Behind the elbow of a robot's hollow lower arm is a sloping face with a large opening, through which the fitter reaches the leads. We need its removable cover, which also lets two conduits out.

Datum: the centre of the sloping face, x toward the robot's front, y up the slope.

- The face is 130 mm wide and 196 mm long. The opening is about 102 mm wide, starts 6 mm from the lower end and runs out at the upper one.
- Four M4 threads, 8 mm deep, at x ±58, y ±66 mm.
- Conduit fittings screw in from outside, square to the face: M32 × 1.5 at the centre and M25 × 1.5 at x −30, y −34 mm. Each has 9 mm of thread.
- The leads bend into the fittings from below, so the middle should stay hollow.
- Load: the push and pull of moving conduits. Coolant splashes and chips.
- Yearly need: 200.

Two fittings have 9 mm of thread each, while the rest only has to cover. Sheet is too thin for those threads, so I cast a shallow dome in A356, with a 4.5 mm roof and a boss under each port. Each boss leaves 5 mm of metal round its thread.

The cover is about 128 by 192 mm and 15 mm high, just inside the arm's face. The opening runs on past its upper end, so it shields from splashes but doesn't seal. Its sides lean 8°, which lets the pattern draw easily, and the upper edge is rounded to 7 mm. The long sides of the rim are about 14 mm wide at the joint, enough for the screws.

The M4 heads sit in 8 mm counterbores with 5 mm of metal under them, so nothing stands proud for a conduit to rub on. Only the joint face is milled. The screw holes and both ports follow, and then paint.

CAD program (FreeCAD, mm):

```python
"""Hatch."""

import math

import FreeCAD as App
import Part
from FreeCAD import Vector

STOCK = 3
PRINT = 30
CLEARANCE = {4: 4.5}
COUNTERBORE = {4: 8}


def corners(length, width):
    return tuple((u * length / 2, v * width / 2) for u, v in ((1, 1), (-1, 1), (-1, -1), (1, -1)))


def centred(length, width, radius, z):
    """A rectangle with round corners."""
    arcs = [
        Part.makeCircle(radius, Vector(x, y, z), Vector(0, 0, 1), 90 * i, 90 * (i + 1))
        for i, (x, y) in enumerate(corners(length - 2 * radius, width - 2 * radius))
    ]
    edges = []
    for i, arc in enumerate(arcs):
        following = arcs[(i + 1) % 4]
        start = arc.valueAt(arc.LastParameter)
        end = following.valueAt(following.FirstParameter)
        edges += [arc, Part.makeLine(start, end)]
    return Part.Wire(edges)


def tapered(length, width, radius, z, height, taper, top_radius):
    """A block with drafted sides and a rounded top edge."""
    inset = height * math.tan(math.radians(taper))
    bottom = centred(length, width, radius, z)
    top = centred(length - 2 * inset, width - 2 * inset, radius - inset, z + height)
    block = Part.makeLoft([bottom, top], True, True)
    rim = [e for e in block.Edges if abs(e.CenterOfMass.z - z - height) < 0.01]
    return block.makeFillet(top_radius, rim)


GLAND, SMALL_GLAND = 32, 25  # the threads of the conduit fittings
HATCH, HATCH_HIGH, HATCH_WALL, HATCH_SPOTS = (128, 192), 15, 4.5, corners(116, 132)
HATCH_SEAT = 5
PORT_DEPTH = 10
HATCH_PORTS = (((0, 0), GLAND), ((-30, -34), SMALL_GLAND))


def hatch_outside():
    return tapered(HATCH[0] + 1, HATCH[1] + 1, 16, -STOCK, HATCH_HIGH + STOCK, 8, 7)


def hatch_core():
    """The hollow, less the bosses of the two ports."""
    core = tapered(HATCH[0] - 24, HATCH[1] - 10, 14, -PRINT / 2, PRINT / 2 + HATCH_HIGH - HATCH_WALL, 8, 3)
    z = HATCH_HIGH - PORT_DEPTH
    for (x, y), d in HATCH_PORTS:
        boss = Part.makeCone(d / 2 + 5, d / 2 + 8, PORT_DEPTH, Vector(x, y, z))
        end = [e for e in boss.Edges if abs(e.CenterOfMass.z - z) < 0.01]
        core = core.cut(boss.makeFillet(2, end))
    return core


hatch = hatch_outside().cut(hatch_core())

# The underside is milled right across.
hatch = hatch.cut(Part.makeBox(2000, 2000, 50, Vector(-1000, -1000, -50)))

for x, y in HATCH_SPOTS:
    hatch = hatch.cut(Part.makeCylinder(COUNTERBORE[4] / 2, HATCH_HIGH, Vector(x, y, HATCH_SEAT)))
    hatch = hatch.cut(Part.makeCylinder(CLEARANCE[4] / 2, HATCH_SEAT, Vector(x, y, 0)))

for (x, y), d in HATCH_PORTS:
    hatch = hatch.cut(Part.makeCylinder(d / 2, PORT_DEPTH, Vector(x, y, HATCH_HIGH - PORT_DEPTH)))

result = hatch
Part.show(result)
```
